Two roller cages, one on each side of a gripper jaw, can creep outward on short strokes. This part sits on the jaw's outer end and stops both. Datum: the jaw's mid-plane and the body's front face.
- Seat: a flat step on the jaw, 1.5 to 6.35 deep.
- Screw: one M1.6 countersunk, head 3 across, 3.925 deep on the mid-plane. The part must not turn on it.
- The cages' edges to be stopped lie 2.95 to 3.85 from the mid-plane, 4.65 to 6.3 deep.
- Each cage also has a nose that runs 1.3 past its edge, nearer the front, and must pass freely. It starts 2.95 from the mid-plane, where it reaches 4.93 deep; from there its back slopes at 45° to 5.5 deep at 3.52 from the mid-plane.
- Channel walls: 4.0 from the mid-plane.
- With the jaw open, a fixed screw comes within 1.48 of the seat.
- Load: a light push from a creeping cage.
- 2,000 a year, greased, indoor.

Laser-cut from 1.2 mm stainless 304, then drilled, countersunk and tumbled. With the screw's head sunk flush, that thickness stays 0.28 clear of the fixed screw when the jaw is open.

The outline is a narrow plate with two ears at the back. The ears reach 3.6 from the mid-plane, far enough to stand behind the cages' edges and still 0.4 short of the channel walls. Toward the front the plate narrows to 2.55 each side, with a 45° slope between, so the cages' noses pass beside it. The straight front edge lies 0.05 from the jaw's step and keeps the plate from turning, so one screw is enough. The 90° countersink is 3.3 across for the 3 mm head.

CAD program (build123d, mm):

```python
"""Cage stop. Origin on its screw, on the face that lies on the jaw; its front edge lies along the jaw's step and keeps it from turning."""

from build123d import *

GUIDE_Y = 3.2
JAW_T = 5.6
JAW_BACK = 6.35
JAW_STEP_Y = 1.5
RIDGE_APEX = 4.05
RIDGE_RELIEF = 0.25
STOP_T, STOP_PLAY, STOP_HOLE_D = 1.2, 0.05, 1.8
STOP_EAR = 3.6  # from its middle; the ears end clear of the channel's walls
STOP_HEAD_D = 3
STOP_HEAD_RIM = 0.15
RIDGE_ROOT = (RIDGE_APEX - JAW_T / 2 + RIDGE_RELIEF, JAW_T / 2 - RIDGE_RELIEF)  # foot of the jaw's V-ridge, on which the cages run: how far behind the ridge's middle (GUIDE_Y deep), and how far from the mid-plane
STOP_Y = (JAW_STEP_Y + JAW_BACK) / 2


def stop_outline():
    """Clockwise from the back, about its screw; the ears stand in the way of the cages' edges."""
    back = JAW_BACK - STOP_Y
    root = GUIDE_Y + RIDGE_ROOT[0] - STOP_Y
    half = [(STOP_EAR, back), (STOP_EAR, root + STOP_EAR - RIDGE_ROOT[1]), (RIDGE_ROOT[1], root), (RIDGE_ROOT[1], STOP_PLAY - back)]
    return [*half, *[(-x, y) for x, y in reversed(half)]]


with BuildPart() as stop:
    with BuildSketch():
        Polygon(*reversed(stop_outline()), align=None)
    extrude(amount=STOP_T)
    with Locations((0, 0, STOP_T)):
        CounterSinkHole(STOP_HOLE_D / 2, STOP_HEAD_D / 2 + STOP_HEAD_RIM, counter_sink_angle=90)

result = stop.part
```
